Background: a single round push button in the middle of a drone's transmitter, pressed by either thumb.

Heights in mm from the case's outer face, on the button's axis:
- The hole in the case is 15.5 across. The inside of the wall is at -1.8. Round the hole the face is sunk 0.7.
- Below it stands a push switch with a round stem 3.4 across, its tip at -6.5, travelling 0.3.
- The case is closed over a board that already carries switch and button, so the button enters the hole from inside.
- It must stand proud enough to find by touch, and must not come out if pulled or shaken.
- 30,000 a year, black, used outdoors.

Since the button comes from inside, a flange can hold it. The cap is 15 mm across, which leaves a quarter of a millimetre all round, and its flange is 17.6 mm across, about 1 mm wider than the hole at each side. The flange lies 0.3 mm under the wall, so a pull stops there long before the stem leaves its socket.

The top is slightly domed, with a rounded edge, and stands 2 mm above the face. The cap is a shell of 1.3 to 2 mm, since a solid button this thick would sink on top.

A central hub, 5.2 mm across at its end, reaches down to the switch. Its socket is 3.5 mm deep and 0.1 mm wider than the stem. Four small ribs inside each bite 0.1 mm, so the button presses on by hand and stays. A hub 7 mm across, with a bore of 2.6 mm and a degree of draft, would meet the top of 1.9 mm with a wall 2.4 mm thick, and leave a sunken ring on the button's face. So the hub is slim, and the bore above the stem is 3 mm across at the stem's tip, both with 0.6 degrees of draft; the wall meets the top at 1.25 mm, two thirds of the top's thickness. Round the socket it is still 0.85 mm thick, and a ledge 0.18 mm wide rests on the stem's tip. Black ABS is moulded to shape, and gating it at the flange hides the mark.

CAD program (OpenSCAD, mm):

```openscad
// Centre key. Heights run from the transmitter's back; the case's outer face is at z = 47 (SPINE_Z).

$fn = 96;

SLIGHT_DRAFT = 0.6;
TX_WALL = 1.8;
SPINE_Z = 47;
BUTTON_D = 15;
BUTTON_TOP = 49;
TACT_STEM_D = 3.4;
STEM_TOP = 40.5;
// crush ribs in the socket of each key
SOCKET_DEPTH = 3.5;
RIB_R = 0.25;
RIB_GRIP = 0.1;
// at the hub's end and under the roof; a thin wall between them, so that the top doesn't sink
CENTRE_HUB_D = 5.2;
CENTRE_BORE_D = 2.9;
// each key is captive behind the case's wall
FLANGE_T = 1.2;
FLANGE_W = 1.3;
FLANGE_PLAY = 0.3;
eps = 0.01;

// A boss or cored hole along z: d across at its tip, wider toward its root.
module pin(d, tip, root, draft) {
    h = abs(root - tip);
    wide = d / 2 + h * tan(draft);
    translate([0, 0, min(tip, root)])
        cylinder(h = h, r1 = tip < root ? d / 2 : wide, r2 = tip < root ? wide : d / 2);
}

// A socket along z whose four crush ribs grip a stem of this size.
module stem_socket(size, mouth, floor_z) {
    translate([0, 0, mouth - eps])
        linear_extrude(floor_z - mouth + eps)
            difference() {
                circle(size / 2 + 0.05);
                for (a = [0 : 90 : 270])
                    rotate(a) translate([size / 2 - RIB_GRIP + RIB_R, 0]) circle(RIB_R);
            }
}

// A key's hub, down from its roof, with the socket that is pressed on its switch's stem.
module stem_hub(roof, d, bore, draft) {
    difference() {
        pin(d, STEM_TOP - SOCKET_DEPTH, roof + 0.3, draft);
        stem_socket(TACT_STEM_D, STEM_TOP - SOCKET_DEPTH, STEM_TOP);
        pin(bore, roof, STEM_TOP - eps, draft);
    }
}

CENTRE_LOW = SPINE_Z - TX_WALL - FLANGE_PLAY - FLANGE_T;

module key() {
    r = BUTTON_D / 2;
    low = CENTRE_LOW;
    shoulder = CENTRE_LOW + FLANGE_T;
    rotate_extrude()
        polygon([
            [0, BUTTON_TOP], [r - 4, BUTTON_TOP - 0.15], [r - 1, BUTTON_TOP - 0.8],
            [r - 0.1, BUTTON_TOP - 1.6], [r, shoulder],
            [r + FLANGE_W, shoulder], [r + FLANGE_W, low],
            [r - 1.3, low], [r - 1.5, BUTTON_TOP - 2.3], [0, BUTTON_TOP - 1.8]
        ]);
    stem_hub(BUTTON_TOP - 2, d = CENTRE_HUB_D, bore = CENTRE_BORE_D, draft = SLIGHT_DRAFT);
}

key();
```
